Cover for the clean-out of a slurry chamber:
- It closes a round opening of 130 mm in a 100 mm steel bulkhead, from the dry side. A 2 mm rubber gasket lies between.
- Datum: the opening's centre. The bulkhead is flat and free to 120 mm from there, and may be drilled and tapped.
- It also carries a pressure transducer with an M20 × 1.5 thread, 18 mm long, which must sense the chamber.
- The chamber sees 3 bar of ground water, and up to 10 bar if the slurry line is blocked.
- One person takes it off by hand to clear stones.
- Muddy water on one side, damp air on the other. Six a year.

A plain disc is enough here. I laser-cut it from S355, 230 across and 25 thick, then drill and tap it.

The transducer sets the thickness: its 18 mm thread lies wholly in the plate, in the middle, so no boss has to be welded on. Strength follows easily. At 10 bar, a disc held on the bolt circle sees 1.24 × 1 MPa × 92² / 25² = 17 MPa, and about twice that at the two tapped holes.

Six M16 bolts sit on a 184 circle. Between the opening and their 17.5 holes there is an unbroken gasket band 18 wide, so no bolt hole leaks. The edge stays 5 inside the free area.

The disc weighs about 8 kg, which one person can hold while starting the bolts.

A second hole, G 1/2 and tapped right through, takes a full-bore ball cock, which shows the person who opens the cover whether the chamber is free of pressure. The transducer alone can't prove it, since it ends 7 short of the wet face, where mud can pack. At 3 bar the water pushes on the opening with 0.3 MPa × π/4 × 130² = 4 kN, enough to throw the cover as the last bolts come out.

The cock's hole lies 45 from the centre and midway between two bolts, so its edge stays 9.5 inside the opening, clear of the gasket. The cock is screwed in before the transducer, which would stand in its way as it turns, and the cover goes on with the cock low. All six bolts stay tight until the cock has been opened, rodded clear right into the chamber, 127 in from the cover's outer face, and seen to run dry.

The part in build123d (millimetres):

```python
"""Door. Closes the clean-out of the slurry chamber, and carries its pressure transducer and a test cock."""

from collections import namedtuple
from math import cos, hypot, radians, sin, tan
from build123d import *

DOOR_D = 230
DOOR_T = 25
DOOR_BOLT_R = 92
DOOR_COCK_R = 45
COCK_THREAD, COCK_PITCH = 20.955, 1.814  # G 1/2


def polar(radius, angle):
    return radius * cos(radians(angle)), radius * sin(radians(angle))


def circle_of(radius, count, first=0):
    return [polar(radius, first + 360 * k / count) for k in range(count)]


PITCH = {3: 0.5, 4: 0.7, 5: 0.8, 6: 1, 8: 1.25, 10: 1.5, 12: 1.75, 16: 2, 20: 2.5, 24: 3, 36: 4, 48: 5}
CLEAR = {4: 4.5, 6: 6.6, 8: 9, 10: 11, 12: 13.5, 16: 17.5, 20: 22, 24: 26, 36: 39}
DOWN, UP = (0, 0, -1), (0, 0, 1)
Bore = namedtuple("Bore", "at along d depth tap thread pitch reamed", defaults=(0, 0, 0, False))


def drilled(spots, z, d, depth, along=DOWN, reamed=False):
    return [Bore((x, y, z), along, d, depth, reamed=reamed) for x, y in spots]


def thread(place, along, d, length, pitch=None, depth=None):
    """A tapped hole, drilled three pitches deeper than its thread."""
    pitch = pitch or PITCH[d]
    return Bore(tuple(place), tuple(along), round(d - pitch + 0.001, 1), depth or length + 3 * pitch, d, length, pitch)


def tapped(spots, z, d, length, along=DOWN, pitch=None):
    return [thread((x, y, z), along, d, length, pitch) for x, y in spots]


def drill(holes):
    """Cuts the holes into the part that is being built, each with its drill point."""
    tools = []
    for hole in holes:
        r = hole.d / 2
        mouth = [(hole.tap / 2, 0), (hole.tap / 2, hole.thread), (r, hole.thread)] if hole.tap else [(r, 0)]
        section = half_section([(0, 0), *mouth, (r, hole.depth), (0, hole.depth + r * tan(radians(31)))])
        tools.append(Plane(hole.at, z_dir=hole.along) * Solid.revolve(section.face(), 360, Axis.Z))
    add(tools, mode=Mode.SUBTRACT)


def chamfered(points):
    """A corner (r, z, c) becomes the two ends of its chamfer."""
    out = []
    for before, corner, after in zip(points[-1:] + points[:-1], points, points[1:] + points[:1]):
        if len(corner) == 2:
            out.append(tuple(corner))
            continue
        for other in (before, after):
            share = corner[2] / hypot(other[0] - corner[0], other[1] - corner[1])
            out.append((corner[0] + (other[0] - corner[0]) * share, corner[1] + (other[1] - corner[1]) * share))
    return out


def outline(points, plane=Plane.XY):
    with BuildSketch(plane) as sketch:
        with BuildLine():
            Polyline(*dict.fromkeys(chamfered(points)), close=True)
        make_face()
    return sketch.sketch


def half_section(points):
    return outline(points, Plane.XZ)


DOOR_SPOTS = circle_of(DOOR_BOLT_R, 6)


def disc_sketch(outer, inner=0, spots=(), d=0):
    with BuildSketch() as sketch:
        Circle(outer)
        if inner:
            Circle(inner, mode=Mode.SUBTRACT)
        if spots:
            with Locations(spots):
                Circle(d / 2, mode=Mode.SUBTRACT)
    return sketch.sketch


DOOR_HOLES = drilled(DOOR_SPOTS, DOOR_T, CLEAR[16], DOOR_T + 2) + tapped([(0, 0)], DOOR_T, 20, DOOR_T, pitch=1.5)
DOOR_HOLES += tapped([polar(DOOR_COCK_R, 30)], DOOR_T, COCK_THREAD, DOOR_T, pitch=COCK_PITCH)  # midway between two bolts; its cock proves that the pressure is gone
sketch = disc_sketch(DOOR_D / 2)
thickness = DOOR_T
holes = DOOR_HOLES

with BuildPart() as part:
    extrude(sketch, thickness, dir=UP)
    if holes:
        drill(holes)

result = part.part
```
